I need the upper of two parallel suspension arms; 1,200 a year. Origin on the inner pivot's axis, x out to the wheel, y along the robot.

The inner pivot is two 6 mm studs, pressed in 10 deep from y = ±32.1, each with a collar 1 thick. The collars run against bushes that begin at ±33.2. The outer pivot is at x = 127: a 6 mm pin through a wheel carrier 42 wide, in flanged bushes 8 outside, 7 long, with flanges 1 thick.

A motor, 42 across, lies along x beneath the arm, its axis 37 below the pivots. It reaches inwards past the inner pivot. The arm swings up 12 degrees, and the motor then rises 26 without tilting, above the inner pivot's level.

A knock on the wheel puts 220 N along y on the arm; one stud takes it all. Wet and gritty.

The motor rises through the arm's own plane, so the arm is an H: two legs, 44.2 apart inside, leave 1.1 each side of the can. The crossbar sits far out, from x = 97 to 113. There the arm rises almost as much as the motor and clears it by about 4 at full swing.

With one stud taking the knock, its leg bends at the crossbar: 220 x 97 = 21,300 N mm on a section 12 high and 11 thick, 242 mm³, gives 88 MPa. That is a third of the yield of 6061-T6, which I mill from plate and anodise.

The outer fork is 8 thick for the 7 mm bushes and leaves 0.1 of play beside each flange. The inner ends are 10 thick, the studs' full grip. The pivots are reamed straight across both legs in a jig, which keeps them in line.

The model, in CadQuery:

```python
"""Upper arm."""

import cadquery as cq

PIVOT_D = 6
BUSH_D = 8
BUSH_FLANGE = 1
PLAY = 0.1
STUD_COLLAR_T = 1
INNER_X = 28
OUTER_X = 155
ARM_L, ARM_T, ARM_END = OUTER_X - INNER_X, 12, 7
KNUCKLE_HALF = 21
LEG_IN = KNUCKLE_HALF + BUSH_FLANGE + PLAY
FORK_OUT, LEG_OUT = LEG_IN + 8, LEG_IN + 11
STUD_SEAT = LEG_OUT - STUD_COLLAR_T


def both_sides(half):
    """The corners of an upper half, followed by those of the lower."""
    return [*half, *[(x, -y) for x, y in half[::-1]]]


tip, r = ARM_L + ARM_END, 5.5
seat = [(-ARM_END, STUD_SEAT), (ARM_END + 1, STUD_SEAT), (ARM_END + 8, LEG_OUT)]
half = [
    (ARM_L - 30, LEG_IN),
    (-ARM_END, LEG_IN),
    *seat,
    (ARM_L - 32, LEG_OUT),
    (ARM_L - 14, FORK_OUT),
    (tip, FORK_OUT),
    (tip, LEG_IN),
    (ARM_L - 14, LEG_IN),
]
bends = (ARM_END + 1, ARM_L - 32, ARM_L - 14)  # x of the rounded corners on the outer sides

part = (
    cq.Workplane("XY")
    .polyline(both_sides(half))
    .close()
    .extrude(ARM_T / 2, both=True)
)
part = (
    part.edges("|Z")
    .filter(
        lambda e: abs(e.Center().y) > LEG_IN + 1
        and any(abs(e.Center().x - x) < 0.1 for x in bends)
    )
    .fillet(20)
)
part = (
    part.edges("|Z")
    .edges(
        cq.selectors.BoxSelector(
            (ARM_L - 31, -LEG_IN - 1, -1), (ARM_L - 13, LEG_IN + 1, 1)
        )
    )
    .fillet(r)
)

bush_bore = cq.Workplane("XZ").center(ARM_L, 0).circle(BUSH_D / 2).extrude(LEG_OUT, both=True)
pivot_bore = cq.Workplane("XZ").circle(PIVOT_D / 2).extrude(LEG_OUT, both=True)
part = part.cut(bush_bore).cut(pivot_bore)

# Chamfers the mouths of the bores
result = (
    part.edges("%CIRCLE")
    .filter(lambda e: e.radius() < BUSH_D / 2 + 0.1)
    .chamfer(0.3)
)
```
